- Holds the motor and the reduction gears of a toy car's rear axle. 100,000 a year.
- Datum: axle centre, on the outer face of the floor toward the motor. x forward, y toward the car's underside, z away from the motor.
- 3 mm axle at (0, 0); its clutch runs from z = 2.2, with a 5.6 mm sleeve.
- 2 mm gear pins, 16 long, at (-20.2, -2.5) and (-9.5, -9.2); their gears start at z = 3.15 and 6.35.
- Motor at (-22.7, -14.5), face at z = 0: can 20.1 mm, 15.1 over flats that face fore and aft, 25 long, front boss 6.1.
- Largest gear: 21.2 mm, on the axle, up to z = 14.4. A lid closes at z = 15.5 and holds the pins' far ends.
- The lid is 1.4 mm thick, with 2.2 x 8 mm tapping screws at (7.6, -19.6) and (-26.3, -20.3), and 1.8 mm pegs, 3.5 long, at (-11.5, 9.3) and (-4, -24).
- Room: x from -32.7 to 12.7, y from -27.1 to 12.7, with 12.7 mm radii at the top corners.
- Axle torque up to 0.11 N m; greased.

Gear centres matter most, so motor, pins and axle all sit in this one moulding. It is a tray with 1.3 mm walls on a 1.4 mm floor, open at z = 15.5, with the motor's sleeve on its back. Everything draws along the axle, so the mould opens straight.

Acetal lets the steel axle run in the plastic itself: a 3.1 mm bore, 4.5 mm long. The pins are pressed into 1.94 mm bores, 4.5 and 5.3 mm deep; the first one's socket stands out through the floor to get that depth.

The sleeve is 14 mm long and needs draft, which would leave the motor loose. Six sharp crush ribs, standing 0.04 mm into the can, hold it without a screw.

A ring with a 6.2 mm bore, up to z = 4.5, keeps the clutch in line until the axle is pushed through. Two bosses take the lid's screws and two take its locating pegs.

The model, in FreeCAD:

```python
"""Gearbox case. A tray with the motor's sleeve on its back; it hangs on the axle, and the car's housing, close round it, takes its torque."""

import FreeCAD as App
import Part
from FreeCAD import Vector
from math import copysign, cos, radians, sin, tan

RIB = 1.2
DRAFT = 1.0
FINE_DRAFT = 0.6  # ribs, bores and seats
SINK = 0.4  # how far a rib or boss reaches into the wall that it stands on
PLAY = 0.3  # between two mouldings that must not touch
LEAD_IN = 0.3
CRUSH, CRUSH_LEAD = 0.6, 1.5  # depth of a sharp crush rib, part of it in the wall, and the length of its lead-in
HUMP_LENGTH = 20
TIP_ROOM = 0.7  # under a screw's point
SMALL_SCREW_LENGTH = 8
SMALL_PILOT = 1.75
SMALL_BOSS_R = 2.3
AXLE_D = 3
PIN_GRIP = 1.94
MODULE = 0.6
MOTOR_STAGE, MIDDLE_STAGE, AXLE_STAGE = (9, 32), (10, 32), (10, 34)  # pinion and wheel
AXLE_STAGE_ANGLE, MIDDLE_STAGE_ANGLE, MOTOR_STAGE_ANGLE = 224, 148, 258  # from each wheel to its pinion
CASE_WALL = 1.4
CASE_DEPTH = 15.5
CASE_R = 12.5
CASE_BOTTOM = -26.8
CASE_CORNER = 6
CASE_SCREWS, CASE_PEGS, PEG_R, PEG_LENGTH = ((7.6, -19.6), (-26.3, -20.3)), ((-11.5, 9.3), (-4, -24)), 0.9, 3.5
FIRST_HUB, SECOND_HUB, END_PLAY, GEAR_PLAY, SLEEVE_R = (3.15, 10.45), (6.35, 14.95), 0.15, 0.1, 2.1
GEAR_PIN_FROM = (-1.5, 0.9)
MOTOR_D = 20.1
MOTOR_FLATS = 15.1
MOTOR_SLEEVE = 14
MOTOR_GRIP, MOTOR_RIB_Y = 0.04, 4.5  # six crush ribs in the sleeve
MOTOR_BOSS = (6.1, 1.6)
CLUTCH_HUB = (2.2, 21.9)
CLUTCH_SLEEVE_R = 2.9
BEARING_ENDS = (-2.5, 25)
NEST_R, NEST_TOP = 3.1, 4.5  # a loose ring that holds the clutch in line until the axle is in

UP = Vector(0, 0, 1)


def polar(centre, radius, angle):
    return centre[0] + radius * cos(radians(angle)), centre[1] + radius * sin(radians(angle))


def centres(stage):
    return MODULE * sum(stage) / 2


SECOND_AT = polar((0, 0), centres(AXLE_STAGE), AXLE_STAGE_ANGLE)
FIRST_AT = polar(SECOND_AT, centres(MIDDLE_STAGE), MIDDLE_STAGE_ANGLE)
MOTOR_AT = polar(FIRST_AT, centres(MOTOR_STAGE), MOTOR_STAGE_ANGLE)
GEAR_PINS = list(zip((FIRST_AT, SECOND_AT), (FIRST_HUB, SECOND_HUB), GEAR_PIN_FROM))


def lean(height, angle=DRAFT):
    return abs(height) * tan(radians(angle))


def post(at, radius, z0, z1, draft=FINE_DRAFT, seam=0):
    """A round boss or core that has its radius at z0; it narrows toward z1, or widens with a negative draft."""
    base, height = Vector(at[0], at[1], min(z0, z1)), abs(z1 - z0)
    if not draft:
        return Part.makeCylinder(radius, height, base)
    far = radius - lean(height, draft)
    low, high = (radius, far) if z1 > z0 else (far, radius)
    body = Part.makeCone(low, high, height, base)
    # A seam that lies inside a wall leaves the visible face whole
    body.rotate(base, UP, seam)
    return body


def pilot(at, diameter, mouth, end):
    """A plain hole with a lead-in."""
    lead_in = post(at, diameter / 2 + LEAD_IN, mouth, mouth + copysign(LEAD_IN, end - mouth), 45)
    return post(at, diameter / 2, mouth, end, 0).fuse(lead_in)


def crush_rib(z0, z1):
    """A sharp rib whose crest lies on the z axis and faces -x; it runs out toward z1."""
    section = Part.makePolygon([
        Vector(0, 0, z0), Vector(CRUSH, -0.7 * CRUSH, z0), Vector(CRUSH, 0.7 * CRUSH, z0), Vector(0, 0, z0)])
    rib = Part.Face(section).extrude(Vector(0, 0, z1 - z0))
    x, lead = CRUSH - 0.1, copysign(CRUSH_LEAD, z0 - z1)
    run_out = Part.makePolygon([
        Vector(x + CRUSH, -CRUSH, z1 - lead), Vector(x - CRUSH, -CRUSH, z1 + lead),
        Vector(x - CRUSH, -CRUSH, z1 - lead), Vector(x + CRUSH, -CRUSH, z1 - lead)])
    return rib.cut(Part.Face(run_out).extrude(Vector(0, 2 * CRUSH, 0)))


def case_plan(inset, z):
    left, right, bottom = -HUMP_LENGTH - CASE_R + inset, CASE_R - inset, CASE_BOTTOM + inset
    r, corner = CASE_R - inset, CASE_CORNER - inset
    arcs = [
        Part.makeCircle(r, Vector(right - r, bottom + r, z), UP, 270, 360),
        Part.makeCircle(r, Vector(right - r, right - r, z), UP, 0, 90),
        Part.makeCircle(r, Vector(left + r, right - r, z), UP, 90, 180),
        Part.makeCircle(corner, Vector(left + corner, bottom + corner, z), UP, 180, 270),
    ]
    edges = []
    for arc, following in zip(arcs, arcs[1:] + arcs[:1]):
        edges += [arc, Part.makeLine(arc.Vertexes[-1].Point, following.Vertexes[0].Point)]
    return Part.Wire(edges)


def case_prism(inset, z0, z1):
    """The case's plan at z0, drawn to z1 with draft."""
    return Part.makeLoft([case_plan(inset, z0), case_plan(inset + lean(z1 - z0), z1)], True, True)


def motor_prism(grow, z0, z1):
    """The motor's round with two flats at z0, drawn to z1 with draft."""
    x, y = MOTOR_AT[0], MOTOR_AT[1] - MOTOR_D
    near = MOTOR_FLATS / 2 + grow
    far = near - lean(z1 - z0, FINE_DRAFT)
    flats = Part.makePolygon([
        Vector(x - near, y, z0), Vector(x + near, y, z0),
        Vector(x + far, y, z1), Vector(x - far, y, z1), Vector(x - near, y, z0)])
    return post(MOTOR_AT, MOTOR_D / 2 + grow, z0, z1).common(Part.Face(flats).extrude(Vector(0, 2 * MOTOR_D, 0)))


floor, peg_floor = CASE_DEPTH + CASE_WALL - SMALL_SCREW_LENGTH - TIP_ROOM, CASE_DEPTH - PEG_LENGTH - PLAY
thrust, inside = CLUTCH_HUB[0] - END_PLAY, CASE_WALL - SINK
flat, round_ = MOTOR_FLATS / 2 - MOTOR_GRIP, MOTOR_D / 2 - MOTOR_GRIP

case = case_prism(0, CASE_DEPTH, 0).fuse(motor_prism(CASE_WALL + 0.2, SINK, -MOTOR_SLEEVE))
case = case.cut(case_prism(CASE_WALL - 0.1, CASE_DEPTH, CASE_WALL))
case = case.cut(motor_prism(0.1 + lean(MOTOR_SLEEVE, FINE_DRAFT), -MOTOR_SLEEVE, 0))

solids = []
rib = crush_rib(SINK, 0.2 - MOTOR_SLEEVE)
for turn in (0, 180):
    motor = App.Placement(Vector(MOTOR_AT[0], MOTOR_AT[1], 0), App.Rotation(UP, turn))
    for x, y, angle in ((flat, MOTOR_RIB_Y, 0), (flat, -MOTOR_RIB_Y, 0), (0, round_, 90)):
        place = motor * App.Placement(Vector(x, y, 0), App.Rotation(UP, angle))
        solids.append(rib.transformed(place.toMatrix()))
solids += [post(at, SLEEVE_R, hub[0] - END_PLAY, inside, -DRAFT) for at, hub, _ in GEAR_PINS]
solids.append(post(FIRST_AT, SLEEVE_R - 0.1, SINK, GEAR_PIN_FROM[0] - 1, seam=MOTOR_STAGE_ANGLE))
solids += [post((0, 0), NEST_R + RIB, NEST_TOP, inside, -DRAFT), post((0, 0), CLUTCH_SLEEVE_R, BEARING_ENDS[0], SINK, -DRAFT)]
solids += [post(at, SMALL_BOSS_R, CASE_DEPTH, inside, -DRAFT, seam)
           for at, seam in zip((*CASE_SCREWS, *CASE_PEGS), (-35, 0, 90, -60))]
case = case.multiFuse(solids).removeSplitter()

holes = [pilot(at, PIN_GRIP, hub[0] - END_PLAY, start) for at, hub, start in GEAR_PINS]
holes += [pilot((0, 0), 2 * NEST_R, NEST_TOP, thrust), pilot((0, 0), AXLE_D + GEAR_PLAY, thrust, BEARING_ENDS[0])]
holes += [pilot(at, SMALL_PILOT, CASE_DEPTH, floor) for at in CASE_SCREWS]
holes += [pilot(at, 2 * PEG_R + GEAR_PLAY, CASE_DEPTH, peg_floor) for at in CASE_PEGS]
holes += [post(at, SMALL_BOSS_R - 1, 0, end - RIB, DRAFT) for ats, end in ((CASE_SCREWS, floor), (CASE_PEGS, peg_floor)) for at in ats]
holes.append(pilot(MOTOR_AT, MOTOR_BOSS[0] + 0.06, 0, CASE_WALL + 1))
for hole in holes:
    case = case.cut(hole)

result = case.removeSplitter()
Part.show(result)
```
